The moving half of a robot compensation unit hangs in this piece, which has to let it float 3 mm each way in X and Y at once. Heights run down from the joint with the housing. The moving steel head is 58 mm across and 7.94 mm thick, with a 36 mm neck below, and needs 0.06 mm of end play. An 80 mm tool flange follows 16 mm down; its neck has a 2 mm root fillet. The housing offers eight evenly spaced M4 threads on 72 mm, the first at 22.5°, and slip holes for 4 mm dowels at x = ±36. A 4 mm key must reach four evenly spaced screws on 63 mm, the first at 45°. The head presses down with up to 500 N from its locks plus 90 N of load, and tilts with 10.7 N m. A 24 × 9 × 0.3 mm label needs a protected place. Stay within 90 mm across; yearly need, 600.

A greased steel head wants a hard, flat partner, and the unit must stay light, so the cover is 7075-T6, hard anodised. It is turned as a ring of 80 mm and 15.5 mm high; pocket, lip and holes are milled from the housing side.

The pocket is 8 mm deep and a rounded square of 64 mm with 29 mm corners, the shape that the head sweeps. A round pocket of 64 mm would stop it short on the diagonal. The neck's opening follows the same rule at 42 mm. Its 2 mm lower bevel clears the tool flange's fillet at full travel. The lip is 7.5 mm thick and still catches the head by 1.0 mm in a corner of the travel.

Eight notches, 4.4 mm high, hide the M4 heads. The screw holes leave only 0.9 mm to the pocket, the price of this diameter; two dowels locate the cover. Holes of 5.5 mm admit the key, and a flat pocket guards the label.

The model, in FreeCAD:

```python
"""Cover. Heights run up from its underside, on the tool flange's side; the joint with the housing is at z = 15.5."""

import math
import FreeCAD as App
import Part
from FreeCAD import Vector

FLOAT = 3  # each way, in X and in Y
OUTER_D = 80
COVER_H = 15.5
BREAK = 0.3
EDGE = 0.5
BEVEL = 1
DRILL_POINT = 140
CLEAR_D = {4: 4.5, 5: 5.5, 6: 6.6}
ISO_PCD = 63
KEY_HOLE_D = 5.5  # with the unit centred, the key reaches each screw through tool flange and cover
PIN_D = 4
POCKET_DEPTH = 8
LIP_BEVEL = 2
COVER_PCD, COVER_SCREWS = 72, 8
COVER_SCREW = 4
COVER_PIN_DEPTH = 8
NOTCH_W, NOTCH_H = 8, 4.4
LABEL_L = 24
LABEL_W = 9
LABEL_Z, LABEL_AT, LABEL_MARGIN = 9.3, 37.8, 0.5
HEAD_D = 58
NECK_D = 36
LIP_H = COVER_H - POCKET_DEPTH


def on_circle(pcd, angles):
    return [(pcd / 2 * math.cos(math.radians(a)), pcd / 2 * math.sin(math.radians(a))) for a in angles]


ISO_ANGLES = (45, 135, 225, 315)
NOTCH_ANGLES = [(k + 0.5) * 360 / COVER_SCREWS for k in range(COVER_SCREWS)]
ISO_SCREWS_AT = on_circle(ISO_PCD, ISO_ANGLES)
COVER_SCREWS_AT = on_circle(COVER_PCD, NOTCH_ANGLES)
COVER_PINS_AT = [(COVER_PCD / 2, 0), (-COVER_PCD / 2, 0)]
ORIGIN, UP = Vector(0, 0, 0), Vector(0, 0, 1)


def cone_h(d, angle):
    """Height of a cone of that diameter and included angle."""
    return d / 2 / math.tan(math.radians(angle / 2)) if angle < 180 else 0


def drilled(*steps, mouth=0, mouth_angle=90, point=DRILL_POINT):
    """A hole into a face, with a chamfered mouth; steps are (diameter, depth), and point 180 is a flat floor."""
    r = steps[0][0] / 2
    outline = [(0, 0), (r + mouth, 0)]
    z = -cone_h(2 * mouth, mouth_angle)
    for d, depth in steps:
        outline += [p for p in ((d / 2, z), (d / 2, -depth)) if p != outline[-1]]
        z = -depth
    outline.append((0, z - cone_h(steps[-1][0], point)))
    wire = Part.makePolygon([Vector(x, 0, h) for x, h in outline + outline[:1]])
    return Part.Face(wire).revolve(ORIGIN, UP, 360)


def rounded_square(size, r, z, h):
    """A standing square block with rounded corners, centred on the axis."""
    box = Part.makeBox(size, size, h, Vector(-size / 2, -size / 2, z))
    return box.makeFillet(r, [e for e in box.Edges if e.BoundBox.ZLength > h / 2])


def opening_edges(shape, z):
    """Edges of the neck's opening at that height."""
    return [e for e in shape.Edges
            if all(abs(v.Z - z) < 1e-5 and math.hypot(v.X, v.Y) < HEAD_D / 2 for v in e.Vertexes)]


# The cylinder's seam is turned to where a notch will be
cover = Part.makeCylinder(OUTER_D / 2, COVER_H).rotated(ORIGIN, UP, NOTCH_ANGLES[0])
cover = cover.makeChamfer(BREAK, [e for e in cover.Edges if isinstance(e.Curve, Part.Circle)])

# Pocket and opening are head and neck swept over the whole square of travel
cover = cover.cut(rounded_square(HEAD_D + 2 * FLOAT, HEAD_D / 2, LIP_H, POCKET_DEPTH))
cover = cover.cut(rounded_square(NECK_D + 2 * FLOAT, NECK_D / 2, 0, LIP_H))
cover = cover.makeChamfer(LIP_BEVEL, opening_edges(cover, 0))
cover = cover.makeChamfer(BEVEL, opening_edges(cover, LIP_H))

# Notches for the screw heads, their outer edges broken
r = NOTCH_W / 2
x0 = COVER_PCD / 2
x1 = OUTER_D / 2 - EDGE
x2 = x1 + r
sides = Part.makePolygon([
    Vector(x0, -r, 0), Vector(x1, -r, 0), Vector(x2, -2 * r, 0),
    Vector(x2, 2 * r, 0), Vector(x1, r, 0), Vector(x0, r, 0),
])
end = Part.Arc(Vector(x0, r, 0), Vector(x0 - r, 0, 0), Vector(x0, -r, 0)).toShape()
notch = Part.Face(Part.Wire(sides.Edges + [end])).extrude(Vector(0, 0, NOTCH_H))
for a in NOTCH_ANGLES:
    cover = cover.cut(notch.rotated(ORIGIN, UP, a))

for x, y in COVER_SCREWS_AT:
    cover = cover.cut(Part.makeCylinder(CLEAR_D[COVER_SCREW] / 2, COVER_H + 2, Vector(x, y, -1)))
for x, y in ISO_SCREWS_AT:
    cover = cover.cut(Part.makeCylinder(KEY_HOLE_D / 2, COVER_H + 2, Vector(x, y, -1)))
for x, y in COVER_PINS_AT:
    pin_hole = drilled((PIN_D, COVER_PIN_DEPTH), mouth=BREAK)
    cover = cover.cut(pin_hole.translated(Vector(x, y, COVER_H)))

# Label pocket
r = LABEL_W / 2 + LABEL_MARGIN
x = LABEL_L / 2 + LABEL_MARGIN - r
y = -LABEL_AT
low, high = LABEL_Z - r, LABEL_Z + r
slot = Part.Wire([
    Part.LineSegment(Vector(-x, y, low), Vector(x, y, low)).toShape(),
    Part.Arc(Vector(x, y, low), Vector(x + r, y, LABEL_Z), Vector(x, y, high)).toShape(),
    Part.LineSegment(Vector(x, y, high), Vector(-x, y, high)).toShape(),
    Part.Arc(Vector(-x, y, high), Vector(-x - r, y, LABEL_Z), Vector(-x, y, low)).toShape(),
])
cover = cover.cut(Part.Face(slot).extrude(Vector(0, -OUTER_D / 2, 0)))

result = cover.removeSplitter()
Part.show(result)
```
